Design the plate that closes the free end of a small cutting reel for shrubs. Zero is the reel's axis and the plate's face toward the reel. A 20 × 42 × 12 mm ball bearing is pressed in from that face and must not push through. A fixed knife mounts on a flat at x 50, with M6 studs at y 10 and 43 and a pressed 5 mm dowel between them at 26.5. The knife's 4 mm tab stands 7.9 mm off the flat, on springs round the studs, and slides on the dowel. A curved guard of 57 mm inside radius takes M5 screws at 127, 166 and 205° from x. All these lie 7.5 mm behind the face. Shoots enter from +x, below the knife, where the blades sweep out to 53 mm; they pass the knife with 0.05 mm of clearance. A jam puts about 305 N on the dowel. Sap and water get everywhere; 20 a year.

The bearing, the dowel and the guard must all sit true to one axis, because the blades pass the knife with a few hundredths of a millimetre of clearance. So the plate is milled from one piece, with the bearing's seat bored in the same set-up as the outline.

It is 15 mm thick: 12 for the bearing and a 3 mm lip, bored to 36 mm, that holds the outer ring. The seat is 41.99 mm for a press fit.

Toward the shoots the outline is cut back to about 35 mm from the axis, well inside the blades' 53 mm, so the plate doesn't shield them. Inside corners have a 6.5 mm radius for a 12 mm cutter.

Aluminium 6061-T6 keeps the orbiting end light and doesn't rust. The dowel's hole is reamed to 4.98 mm, so that it grips. The 305 N acts in the middle of the knife's tab, 9.9 mm off the flat, so it bends the dowel: 305 × 9.9 / 12.3 mm³ is about 250 MPa, beside 16 MPa of shear. A pin of drawn steel yields at about 400 MPa, so it holds.

CAD program (CadQuery, mm):

```python
"""Bearing end plate."""

import math
import cadquery as cq

LEFT = (-1, 0, 0)
PITCH = {4: 0.7, 5: 0.8, 6: 1, 8: 1.25, 10: 1.5, 12: 1.75}
LEAD_IN, SEAT_FIT = 0.5, 0.01  # chamfer of a bore; a bearing's seat is M7
END_T = 15
END_R = 57
END_ARC, END_CORNERS = (105, 260), ((0, -38), (22, -30), (36, -10), (50, 0), (50, 56), (24, 48))
MILL_R = 6.5  # inside corners
SHIELD_SCREWS = (127, 166, 205)
KNIFE_STUDS = (10, 43)
DOWEL_SUNK = 11
DOWEL_Y = sum(KNIFE_STUDS) / 2
DOWEL_SEAT = 4.98  # H7 from an undersize reamer: the dowel is pressed into the aluminium
REEL_BEARING = (20, 42, 12)  # 6004


def sin(angle):
    return math.sin(math.radians(angle))


def cos(angle):
    return math.cos(math.radians(angle))


def tan(angle):
    return math.tan(math.radians(angle))


def polar(r, angle):
    return (r * cos(angle), r * sin(angle))


RUN_OUT = 3  # pitches that a blind hole is drilled past its thread


def tapped(at, along, d, depth):
    return (at, along, d, depth, PITCH[d])


def drill(body, bores):
    for at, along, d, depth, pitch in bores:
        core = (d - pitch) / 2
        floor = depth + RUN_OUT * pitch
        profile = [(-1, 0), (-1, d / 2), (depth, d / 2)]
        if pitch:
            profile += [(depth, core), (floor, core)]
        profile.append((floor + core / tan(59), 0))
        tool = (
            cq.Workplane(cq.Plane(origin=at, xDir=along, normal=(0, 0, 1)))
            .polyline(profile)
            .close()
            .revolve(360, (0, 0, 0), (1, 0, 0))
        )
        body = body.cut(tool)
    return body


def at_mill_corner(edge):
    center = edge.Center()
    return any(math.dist((center.x, center.y), END_CORNERS[k]) < 0.1 for k in (0, 2, 5))


def end_blank():
    start, end = END_ARC
    return (
        cq.Workplane("XY")
        .moveTo(*polar(END_R, start))
        .threePointArc(polar(END_R, (start + end) / 2), polar(END_R, end))
        .polyline(END_CORNERS, includeCurrent=True)
        .close()
        .extrude(-END_T)
        .edges("|Z")
        .filter(at_mill_corner)
        .fillet(MILL_R)
    )


SEAT_X, STUD_DEPTH = END_CORNERS[3][0], 13
EDGE_HOLES = [
    *[tapped((*polar(END_R, angle), -END_T / 2), (*polar(1, angle + 180), 0), 5, 11) for angle in SHIELD_SCREWS],
    *[tapped((SEAT_X, y, -END_T / 2), LEFT, 6, STUD_DEPTH) for y in KNIFE_STUDS],
    ((SEAT_X, DOWEL_Y, -END_T / 2), LEFT, DOWEL_SEAT, DOWEL_SUNK + 1, 0),
]
LIP_D, REEL_SEAT = 36, REEL_BEARING[1] - SEAT_FIT

plate = (
    end_blank()
    .faces(">Z")
    .workplane(origin=(0, 0, 0))
    .cboreHole(LIP_D, REEL_SEAT, REEL_BEARING[2])
    .faces(">Z")
    .edges("%CIRCLE")
    .edges(cq.selectors.RadiusNthSelector(1))  # the mouth of the bearing's seat
    .chamfer(LEAD_IN)
)

result = drill(plate, EDGE_HOLES)
```
